Front half of a toy robot's right arm. The datum is the shoulder axis, x outward from the robot's middle, z up the arm. The body offers a Ø16.4 seat from x 42.5 to 45.7 with a Ø20 pocket inside it, and ledges 3.5 mm below the axis, fore and aft, from x 35.5 outward and 4.5 mm off the axis. They must stop the arm at 45° back and 135° forward of hanging. A 1.5 mm rubber ring, 14 mm inside, must hold the pose. The hand's neck, 18 x 12.4 mm, enters at x 64.1, z -69, 11 mm forward, with an 18.6 x 15 mm flange 2.1 mm above its entry; two 0.9 mm lamp wires run from it into the body. The rear half has Ø7.4 screw tubes at x 59, z -10.6 and x 65.3, z -61, each with a Ø4.2 socket 1.2 mm deep in its end. They take 2.3 x 8 mm thread-forming screws, whose heads sit 3 mm behind the joint. The finger tips, at z -90, take 67 N sideways; the hand takes a pull of 90 N along the forearm; the shoulder takes 2 N m of twist. 100,000 a year.

I mould it in ABS, with walls of about 1.8 mm. The shoulder end is thicker, 4.5 mm between the spigot's skin and the wire bore, and takes about six times as long to cool. The melt must enter there, at the parting edge that the body hides, and be held under pressure until it sets, or the spigot will sink and hold voids. The gauntlet's rim is about 4 mm thick too, and the walls that feed it set first, so it will sink where it shows unless the hollow is widened to follow it. The two halves close round the hand's neck, and the body closes round the arm, so neither joint needs a fastener of its own. The hand's flange overlaps the cuff by 1.2 mm in front and behind. Half of the 90 N pull, on a lip 1.8 mm thick, 8.8 mm wide and 2.25 mm deep, makes about 21 MPa, half of what ABS bears.

The shoulder end is half of a Ø16 spigot with a Ø19.4 flange, 2.8 mm thick. The sideways pull makes 67 N x 90 mm = 6 N m. At the 14 mm groove with its 7 mm wire bore, both halves together see about 24 MPa. The groove leaves the rubber ring 1.2 mm of room, a squeeze of a fifth.

A key 7 mm wide stands on the flange's inner face at 45° above forward. It lies level on a ledge at each end of the swing, and takes 2 N m as about 290 N.

Below the elbow the parting leans forward by 14° with the forearm. The front of the gauntlet is kept level so that it leaves the mould. Two cored posts take the screws, and a slotted rib grips the wires.

CAD program (CadQuery, mm):

```python
"""Right arm front."""

import math
import cadquery as cq

WALL = 1.8  # shells and chassis
RIB = 1.0  # at its tip
DRAFT = 0.8  # of the shells at their parting, degrees
RIB_DRAFT = 0.65  # of ribs, bosses and cores, degrees
PLAY = 0.1  # a side, wherever mouldings slide or turn
PILOT = 1.8
POST = 5.0  # round a pilot hole
SPIGOT, SPIGOT_H = 4.0, 1.2  # on a post, in a socket of its tube
ARM_SCREWS = [(59, -10.6), (65.3, -61)]
SWING_BACK = 45
ELBOW_Z, ELBOW_BEND = -25, 14  # an arm's own z runs up the upper arm from the shoulder axis
WRIST_X, WRIST_Z = 64.1, -69
# rows of a form: s, lo, hi, depth, n, skew
ARM = [(WRIST_Z, 53, 75.2, 10.4, 2.5, 0), (-65.6, 52.9, 75.3, 10.7, 2.5, 0),  # wrist band
       (-65, 52.3, 75.9, 11.4, 2.5, 0), (-60, 52, 76.2, 12, 2.5, 1.2), (-48.5, 51.4, 76.8, 13.6, 2.4, 3.2),  # gauntlet
       (-46.3, 52, 75.6, 12.8, 2.4, 3.2), (-45, 53, 72, 10.4, 2.4, 2.4),  # its rim
       (-38, 51.4, 71.1, 10.4, 2.4, 1.1), (-37.4, 52.1, 71.1, 10.4, 2.4, 1.1),  # fold on the forearm's inner side
       (-32, 51.5, 70.6, 10.1, 2.4, 0.5), (-25.6, 50.9, 70.3, 9.1, 2.5, 0),  # elbow
       (ELBOW_Z, 49.8, 70.7, 10, 2.6, 0), (-17, 48.1, 70.2, 10.9, 2.7, 0), (-6, 47.8, 68.6, 11.6, 2.8, 0), (2.6, 48.4, 70.2, 11.8, 3, 0),  # sleeve
       (5.4, 59.8, 68.6, 11.7, 3.4, 0), (10.5, 60.2, 65.8, 11.6, 3.6, 0), (12.4, 61.2, 64.2, 11, 3.6, 0)]  # shoulder plate
ARM_CREASES = (-65.6, -65, -48.5, -46.3, -45, -38, -37.4, -25.6, ELBOW_Z, 2.6, 5.4)
ELBOW_PAD, ELBOW_PAD_Z = [(4.6, 68.9), (4, 70.8), (3, 71), (1, 71.1)], -20.2  # radius, x: the round pad on the sleeve's outer side
ARM_ROOM = [(WRIST_Z + WALL, 54.3, 73.9, 9, 2.6, 0), (-60, 53.7, 74.5, 10.2, 2.5, 0), (-52, 53.4, 74.6, 10.8, 2.4, 2),
            (-46.5, 54.6, 70.3, 8.7, 2.4, 2.4), (-35, 53.9, 69.1, 8.6, 2.4, 0.8), (ELBOW_Z, 53, 68.4, 7.6, 2.5, 0),
            (-17, 50.4, 68.6, 9.1, 2.7, 0), (-6, 49.8, 66.9, 9.8, 2.8, 0), (1.4, 50.4, 68.2, 10, 3, 0),
            (4, 60.8, 67.2, 9.9, 3.4, 0), (8, 61.6, 65.2, 9.6, 3.4, 0)]
ARM_ROOM_CREASES = (-52, -46.5, ELBOW_Z, 1.4, 4)
BARREL = [(9.2, 46.2), (9.7, 46.7), (9.7, 49), (10.1, 49.2), (10.9, 53), (11.2, 57), (11, 62)]  # radius, x: collar and shoulder barrel
BARREL_ROOM = [(6.6, 49.2), (8.2, 52), (9.3, 57), (9.1, 62.6)]
CUFF_HOLE = (18, 12.4)
CUFF_R = 4.6
RING_GROOVE = 2.0
RING_GLAND = 1.2
RING_CORNER = 0.35  # left in the corners of a ring's groove
ARM_RING, ARM_RING_X, ARM_BORE = 14, 44.1, 7
ARM_FLANGE, ARM_FLANGE_X, ARM_FLANGE_T = 19.4, 42.3, 2.8  # its outer face; flange and collar carry a sideways pull as a couple
SPIGOT_END = ARM_FLANGE_X - ARM_FLANGE_T
STOP_KEY = 7
STOP_KEY_R = (4.5, 9.3)
STOP_KEY_L = 4
CLIP_SLOT = [(1.3, -0.1), (0.9, 0.8), (0.8, 3)]  # half width and depth of a slot that pinches the two wires of a lead
ARM_CLIP = (61, 7, -41)


def tan(degrees):
    return math.tan(math.radians(degrees))


def polar(radius, degrees):
    return radius * math.cos(math.radians(degrees)), radius * math.sin(math.radians(degrees))


def pairwise(items):
    return list(zip(items, items[1:]))


def inward(line, way):
    """For each point (across, along) of an outline, the move that takes it 1 into the body. way: the side on which the outside lies."""
    normals = [cq.Vector(0, -1), *(cq.Vector(b[1] - a[1], a[0] - b[0]).normalized() * way for a, b in pairwise(line)), cq.Vector(0, 1)]
    return [(a + b) * (-1 / (1 + a.dot(b))) for a, b in pairwise(normals)]


def filled(rows):
    """More rows, on curves that pass through the given ones and never overshoot them."""
    if len(rows) == 2:
        return list(rows)
    steps = [math.hypot(b[0] - a[0], max(abs(v - u) for u, v in zip(a[1:4], b[1:4]))) for a, b in pairwise(rows)]
    rates = [[(v - u) / h for u, v in zip(a, b)] for (a, b), h in zip(pairwise(rows), steps)]
    slopes = [rates[0], *([2 * p * q / (p + q) if p * q > 0 else 0 for p, q in zip(a, b)] for a, b in pairwise(rates)), rates[-1]]

    def between(k, t):
        return tuple((1 + 2 * t) * (1 - t) ** 2 * a + t * t * (3 - 2 * t) * b + t * (1 - t) * steps[k] * ((1 - t) * p - t * q)
                     for a, b, p, q in zip(rows[k], rows[k + 1], slopes[k], slopes[k + 1]))

    return [*(between(k, t / 3) for k in range(len(steps)) for t in range(3)), rows[-1]]


def arch(n, count=16):
    """Evenly spaced points (across, height) of half a unit superellipse, and their spacing."""
    fine = [(math.copysign(abs(c) ** (2 / n), c), abs(s) ** (2 / n)) for c, s in (polar(1, k / 2) for k in range(361))]
    run = [0]
    for a, b in pairwise(fine):
        run.append(run[-1] + math.dist(a, b))
    step, points = run[-1] / count, []
    for k in range(1, count):
        i = next(i for i, s in enumerate(run) if s > k * step)
        t = (k * step - run[i - 1]) / (run[i] - run[i - 1])
        points.append(tuple(a + (b - a) * t for a, b in zip(fine[i - 1], fine[i])))
    return [(1, 0), *points, (-1, 0)], step


def arm_parting(z):
    """How far forward an arm's parting lies: it turns at the elbow."""
    return max(ELBOW_Z - z, 0) * tan(ELBOW_BEND)


def section(row, lo_in, hi_in):
    """The front half of a row's outline. Its ends lean into the body by the draft."""
    s, lo, hi, depth, n, skew = row
    points, step = arch(n)
    lean, crown = depth * tan(DRAFT), (lo + hi) / 2

    def point(c, r):
        a = cq.Vector(lo, s - skew) + lo_in * (lean * r)
        b = cq.Vector(hi, s + skew) + hi_in * (lean * r)
        across = crown + abs(c) * ((b if c > 0 else a).x - crown)
        along = (a.y * (1 - c) + b.y * (1 + c)) / 2
        return cq.Vector(across, depth * r + arm_parting(s + c * skew), along)

    ways = [(point(c, 0.001) - point(c, 0)) * (1000 * c * step) for c in (1, -1)]
    return cq.Edge.makeSpline([point(c, r) for c, r in points], tangents=ways, parameters=list(range(len(points))), scale=False)


def chord(curve):
    return cq.Edge.makeLine(curve.startPoint(), curve.endPoint())


def flat(edges):
    return cq.Face.makeFromWires(cq.Wire.assembleEdges(edges))


def lofted(curves):
    """The four-sided skin through a row of open curves."""
    loft = cq.Solid.makeLoft([cq.Wire.assembleEdges([curve]) for curve in curves])
    return max(loft.Faces(), key=lambda face: len(face.Edges()))


def edge_between(face, p, q):
    ends = [cq.Vertex.makeVertex(*v.toTuple()) for v in (p, q)]
    return min(face.Edges(), key=lambda edge: sum(edge.distance(end) for end in ends))


def half(rows, creases):
    """The solid half of a form in front of its parting."""
    marks = [0, *(k for k, row in enumerate(rows) if row[0] in creases), len(rows) - 1]
    stretches = [filled(rows[a:b + 1]) for a, b in pairwise(marks)]
    rows = [rows[0], *(row for stretch in stretches for row in stretch[1:])]
    lo = [(row[1], row[0] - row[5]) for row in rows]
    hi = [(row[2], row[0] + row[5]) for row in rows]
    curves = [section(*place) for place in zip(rows, inward(lo, -1), inward(hi, 1))]
    faces = [flat([curve, chord(curve)]) for curve in (curves[0], curves[-1])]
    start = 0
    for stretch in stretches:
        end = start + len(stretch) - 1
        a, b = curves[start], curves[end]
        skin = lofted(curves[start:end + 1])
        rims = [edge_between(skin, a.startPoint(), b.startPoint()), edge_between(skin, a.endPoint(), b.endPoint())]
        faces += [skin, flat([rims[0], chord(a), rims[1], chord(b)])]
        start = end
    return cq.Solid.makeSolid(cq.Shell.makeShell(faces)).clean()


def turned(profile, at, arc=360):
    """A profile (radius, height), run in to the axis at both ends and revolved about the plane's normal."""
    outline = [(0, profile[0][1]), *profile, (0, profile[-1][1])]
    return cq.Workplane("XZ").polyline(outline).close().revolve(arc, (0, 0), (0, 1)).val().moved(cq.Location(at))


def half_about_x(profile, z=0):
    return turned(profile, cq.Plane((0, 0, z), (0, 0, -1), (1, 0, 0)), 180)


def cone(at, d, length, draft=RIB_DRAFT):
    """A round boss or core, d across on the plane, that grows along its normal."""
    return turned([(d / 2, 0), (d / 2 + length * tan(draft), length)], at)


def spigot(at):
    """On top of a post whose plane looks toward its root."""
    return turned([(SPIGOT / 2 - 0.3, -SPIGOT_H), (SPIGOT / 2, 0.3 - SPIGOT_H), (SPIGOT / 2, 0.5)], at)


def pilot(at, depth, top=-SPIGOT_H):
    r = PILOT / 2 + 0.04
    return turned([(r + 0.3, top), (r, top + 0.3), (r - (depth - top) * tan(RIB_DRAFT), depth)], at)


def wire_clip(tip, length=9):
    """A rib on a front shell's wall, with a slot for a lead."""
    x, y, z = tip
    grow = length * tan(RIB_DRAFT)
    outline = [*CLIP_SLOT, *((-dx, depth) for dx, depth in reversed(CLIP_SLOT))]
    slot = cq.Workplane("XY", origin=tip).polyline(outline).close().extrude(2, both=True)
    return (
        cq.Workplane("XZ", origin=(x, y + length, z))
        .rect(5.4 + 2 * grow, RIB + 0.3 + 2 * grow)
        .extrude(length, taper=RIB_DRAFT)
        .cut(slot)
    )


def reach_of(solid, at):
    """How far a solid reaches along a plane's normal."""
    line = cq.Edge.makeLine(at.origin, at.origin + at.zDir * 50)
    return max((cq.Vector(*v.toTuple()) - at.origin).dot(at.zDir) for v in line.intersect(solid).Vertices())


def ring_spigot():
    """Profile of a spigot with a groove for its friction ring and a flange, from the flange to the root."""
    r, g = ARM_RING / 2 + RING_GLAND - 2 * PLAY, RING_GROOVE / 2
    wall = [(r, g), (ARM_RING / 2 + RING_CORNER, 0.95 * g), (ARM_RING / 2, 0.95 * g - RING_CORNER)]
    return [(1, SPIGOT_END), (ARM_FLANGE / 2 - 0.3, SPIGOT_END + 0.1), (ARM_FLANGE / 2, SPIGOT_END + 0.3),
            (ARM_FLANGE / 2, ARM_FLANGE_X - 0.05), (r, ARM_FLANGE_X),
            *((a, ARM_RING_X - b) for a, b in wall), *((a, ARM_RING_X + b) for a, b in reversed(wall)), (r, BARREL[0][1] - 0.1)]


STOP_KEY_PLANE = cq.Plane((SPIGOT_END + 0.5, 0, 0), (0, *polar(1, SWING_BACK)), (-1, 0, 0))  # its x lies level at both stops
WRIST_Y = arm_parting(WRIST_Z)


def arm_bore():
    return half_about_x([(ARM_BORE / 2 + 0.8, SPIGOT_END - 0.5), (ARM_BORE / 2, SPIGOT_END + 0.3), (ARM_BORE / 2, BARREL_ROOM[0][1] - 2),
                         (ARM_BORE / 2 + 0.6, BARREL_ROOM[0][1] - 1.2), *BARREL_ROOM])


def cuff_hole():
    return (
        cq.Workplane("XY", origin=(WRIST_X, WRIST_Y, WRIST_Z - 0.1))
        .rect(CUFF_HOLE[0] + 2 * PLAY, CUFF_HOLE[1] + 2 * PLAY)
        .extrude(WALL + 0.5)
        .edges("|Z")
        .fillet(CUFF_R + PLAY)
    )


def stop_key():
    length = STOP_KEY_L + 0.5
    bar = (
        cq.Workplane(STOP_KEY_PLANE)
        .center(STOP_KEY_R[0] + STOP_KEY_R[1] / 2, 0)
        .rect(STOP_KEY_R[1], STOP_KEY)
        .extrude(length)
    )
    return cq.Workplane(STOP_KEY_PLANE).circle(STOP_KEY_R[1]).extrude(length).intersect(bar)


def arm_shell():
    """A right arm's front shell; the shoulder axis is its x axis."""
    planes = [cq.Plane((x, arm_parting(z), z), (1, 0, 0), (0, 1, 0)) for x, z in ARM_SCREWS]
    cavity = half(ARM_ROOM, ARM_ROOM_CREASES)
    room = cq.Workplane(obj=cavity).union(arm_bore())
    for at in planes:
        room = room.cut(cone(at, POST, max(row[3] for row in ARM) + 2))
    room = room.cut(wire_clip(ARM_CLIP))

    shell = (
        cq.Workplane(obj=half(ARM, ARM_CREASES))
        .union(half_about_x([*ring_spigot(), *BARREL]))
        .union(half_about_x(ELBOW_PAD, z=ELBOW_PAD_Z))
        .cut(room)
        .union(cone(planes[1], POST, 2))  # the forearm's boss ends square, past the slanted parting
    )
    for at in planes:
        shell = shell.union(spigot(at))
    shell = shell.union(stop_key()).cut(cuff_hole())
    # pilot holes core each post down to the wall
    for at in planes:
        shell = shell.cut(pilot(at, reach_of(cavity, at) - 0.2))
    return shell


result = arm_shell()
```
